This rail ties a front post to a rear post in the side wall of a rinse dryer's frame, and holds the side panel. It lies level.

Measure from the point where its mid-height meets the front post. That post's rear face leans back 10° from vertical; the rear post's front face is upright, at 665.6 mm. Both posts are of stainless steel, 25 mm wide.

A 12 mm plastic panel lies against the rail's outer face, held by countersunk M6 x 20 screws at 193.6 and 658.6 mm. Only 25 mm remains between the panel and the path of a chamber that slides past. In that space a 2 mm cable ladder lies on the rail's inner face, from 507 to 647 mm, with cables up to 10 mm thick inboard of it.

Loads are light: panel, ladder and cables. Damp air. Quantity: 120 a year.

Space settles the section. Ladder and cables take 12 of the 25 mm, so a 25 mm tube like the posts is out. A flat bar 6 mm thick leaves 7 mm between the thickest cable and the sliding chamber.

Six millimetres is also one diameter of M6 thread. The panel screws go straight into tapped holes, without nuts that would stand in the cables' way. The screws reach 8 mm past the panel, so they fill the thread. Their ends stand 2 mm out of the bar's inner face, and the nearer one clears the ladder's edge by 8.5 mm.

The bar is 25 mm high, of 304, which welds to the posts and needs no coating in damp air. It is sawn from flat stock, with the front end cut at 10° to meet the leaning post and the rear end square. Two holes are then drilled and tapped.

The model, in build123d:

```python
"""Lower side rail. z runs rearward from the front post at mid-height, and y points down."""

from math import cos, radians, tan
from build123d import *

PX = (1, 0, 0)
PY = (0, 1, 0)
DOWN = (Align.CENTER, Align.CENTER, Align.MAX)


def aim(point, way):
    """A place whose z axis points that way."""
    return Location(Plane(origin=point, x_dir=PY if abs(Vector(way).X) > 0.9 else PX, z_dir=way))


KNEE_Z = 547
TILT = 10
FRONT_T = 25
TUBE = 25
FRAME_BACK = 746
SIDE_RAIL_Z, SIDE_SCREW_Y = (573, 1014, 1455), (249, 714)
SIDE_RAIL_T = 6  # flat bars, so that the cables pass outside the modules' way
SIDE_RAIL_Y = [(z - KNEE_Z) * tan(radians(TILT)) + (FRONT_T + TUBE) / cos(radians(TILT)) for z in SIDE_RAIL_Z]


def drill(places, d, depth):
    """Holes that go in against each place's z axis."""
    with Locations(*places):
        Cylinder(d / 2, depth, align=DOWN, mode=Mode.SUBTRACT)


def block(x, y, z, mode=Mode.ADD):
    """A box between limits."""
    with Locations(tuple(sum(span) / 2 for span in (x, y, z))):
        Box(*(abs(b - a) for a, b in (x, y, z)), mode=mode)


level = 0

start = SIDE_RAIL_Y[level]
with BuildPart() as part:
    block((-SIDE_RAIL_T / 2, SIDE_RAIL_T / 2), (-TUBE / 2, TUBE / 2), (-TUBE, FRAME_BACK - TUBE - start))
    split(bisect_by=Plane(Rot(-TILT, 0, 0)), keep=Keep.TOP)
    drill([aim((SIDE_RAIL_T / 2, 0, y - start), PX) for y in SIDE_SCREW_Y], 6, SIDE_RAIL_T)

result = part.part
```
